- Closes an opening that the foundry core leaves in a hollow iron robot arm, so that dust, spatter and water stay out.
- The opening is 40 x 56 mm with 12 mm corner radii. It is left as cast, and its wall is about 16 mm deep.
- It is reached from one side only, through a round hollow. Nothing can be held or tightened from behind.
- No load but its own weight and the shaking of the arm. Some grease and splashes.
- Nothing may stand out of the opening into the hollow, where screws are driven.
- Needed: 600 a year, two for each robot.

With no access from behind and no load, a piece that stays put by itself is enough. NBR puts up with grease and gives way to a rough wall.

The plug follows the opening but is 1.5 mm larger both ways, 41.5 x 57.5 mm, so it is squeezed by 0.75 mm on each side. A cored opening in sand-cast iron strays by about 1 mm either way, and in the largest, of 41 x 57 mm, the plug keeps 0.5 mm of squeeze. A plug only 0.4 mm larger than the nominal opening would be 0.6 mm too small there both ways: it could drop out, or slip into the arm, before the sealant sets. Squeeze alone can't seal against a rough cast wall, so the plug is bedded in sealant, which does the real sealing.

At 6 mm thick a plug this large could fold when pushed in. The smallest opening, 39 x 55 mm, squeezes it by 2.5 mm both ways, and a 6 mm sheet of that size can bow from about 0.92 mm on if its edges tilt. This limit grows with the square of the thickness, so the plug is 10 mm thick: 0.92 x (10 / 6)² = 2.6 mm, and more where the edges lie flat on the wall. Pushed in 5 mm deep, it lies within the 16 mm wall, with 1 mm to spare at the far end. It has no lip or flange. The flat outline can then be cut from rubber sheet with a steel-rule die, which costs little at 600 a year. A moulded plug would need a mould and seal no better.

The model, in build123d, has the plug's free size, before it is squeezed.

```python
"""Core plug."""

import math
from functools import cache
from build123d import *

X = Vector(1, 0, 0)
Y = Vector(0, 1, 0)
Z = Vector(0, 0, 1)


def facing(at, way, across=None):
    """The plane through a point that looks along way."""
    way = Vector(way).normalized()
    across = Vector(across) if across is not None else Y if abs(way.X) > 0.9 else X
    return Plane(Vector(at), x_dir=across - way * across.dot(way), z_dir=way)


def outline(corners):
    """A sketch through corners (u, v) or (u, v, radius)."""
    if sum(a[0] * b[1] - a[1] * b[0] for a, b in zip(corners, [*corners[1:], corners[0]])) < 0:
        corners = corners[::-1]
    with BuildSketch() as sketch:
        Polygon(*[c[:2] for c in corners], align=None)
        for u, v, radius in (c for c in corners if len(c) == 3):
            fillet(sketch.vertices().sort_by_distance((u, v, 0))[0], radius)
    return sketch.sketch


def panel(u0, u1, v0, v1, radius=0):
    return outline([(u, v, radius) if radius else (u, v) for u, v in ((u0, v0), (u1, v0), (u1, v1), (u0, v1))])


def prism(sketch, way, start, end, mode=Mode.ADD, edge=(0, 0), bevel=(0, 0), draft=0):
    """Extrudes a sketch along X (drawn in y, z), Y (x, z) or Z (x, y); edge rounds its first and its last rim, and bevel chamfers them."""
    plane = facing(way * start, -Y if way == Y else way)
    with BuildPart() as lump:
        extrude(plane * sketch, amount=abs(end - start), dir=way * math.copysign(1, end - start), taper=draft)
        for level, radius, width in zip((start, end), edge, bevel):
            rim = [e for e in lump.edges() if all(abs((e @ t).dot(way) - level) < 1e-4 for t in (0, 0.5))]
            if radius:
                fillet(rim, radius)
            elif width:
                chamfer(rim, width)
    add(lump.part, mode=mode)


CORE_NECK = (40, 56, 12)
CORE_PLUG_T = 10  # thick enough not to fold in the smallest opening
CORE_PLUG_SQUEEZE = 1.5  # both ways, as the cast opening strays by 1 either way


def core_neck(over):
    width, depth, radius = CORE_NECK
    return panel(-(width + over) / 2, (width + over) / 2, -(depth + over) / 2, (depth + over) / 2, radius + over / 2)


@cache
def make_core_plug():
    with BuildPart() as plug:
        prism(core_neck(CORE_PLUG_SQUEEZE), Z, 0, CORE_PLUG_T)
    return plug.part


result = make_core_plug()
```
